A loose lid must seal on the ground rim of a glass vacuum tank, starting under its own 8.5 N and ending under 1.6 kN when the tank is 68 kPa below the outside air, then lift off freely once vented. The seal lives in a groove in the lid's underside, 7 mm deep and 17 wide, running between outlines of 285 x 105 mm (corners 15.5) and 251 x 71 mm (corners 5.5), and must stay there without help; the rim is 14 mm wide with 1 mm chamfers and must always enter the groove far enough to be centred by its walls. It meets solvent vapour at 5 to 40 °C, and 500 are needed a year.

The air's load is modest for so long a seal: 1,600 N over 694 x 12 mm of flat rim is 0.19 MPa. Solid rubber would hardly yield to that, so I use closed-cell polyethylene foam of about 100 kg/m³, which follows the glass and lets no air through its cells. I expect a squeeze of 1.5 mm, or 30 per cent, to be tested.

The ring is 5 mm thick. That leaves 2 mm of groove to guide the rim when the lid is first set down, and 3.5 mm under vacuum.

It is cut 0.6 mm oversize on every edge, 18.2 mm wide for a 17 mm groove, so it grips the walls and needs no glue. Being flat, with one outline inside another, it is die-cut from sheet in one stroke.

The part in CadQuery (millimetres):

```python
"""Lid gasket."""

import cadquery as cq

GLASS_PLAY = 1.5
CHAMBER_L = 282
CHAMBER_W = 102
CHAMBER_R = 14
WALL = 14
ROOM_R = 7
GASKET_T = 5
GASKET_TIGHT = 0.6


def rim_outline(grow):
    """The chamber's outside at the rim, grown all round."""
    return (
        cq.Sketch()
        .rect(CHAMBER_L + 2 * grow, CHAMBER_W + 2 * grow)
        .vertices()
        .fillet(CHAMBER_R + grow)
        .reset()
    )


def room_outline(grow):
    """The chamber's inside at the rim, grown all round."""
    return (
        cq.Sketch()
        .rect(CHAMBER_L + 2 * (grow - WALL), CHAMBER_W + 2 * (grow - WALL))
        .vertices()
        .fillet(ROOM_R + grow)
        .reset()
    )


def rim_band(grow, thickness):
    """The rim's face, wider by grow on each side."""
    room = cq.Workplane("XY").placeSketch(room_outline(-grow)).extrude(thickness)
    return cq.Workplane("XY").placeSketch(rim_outline(grow)).extrude(thickness).cut(room)


gasket = rim_band(GLASS_PLAY + GASKET_TIGHT, GASKET_T)

result = gasket
```
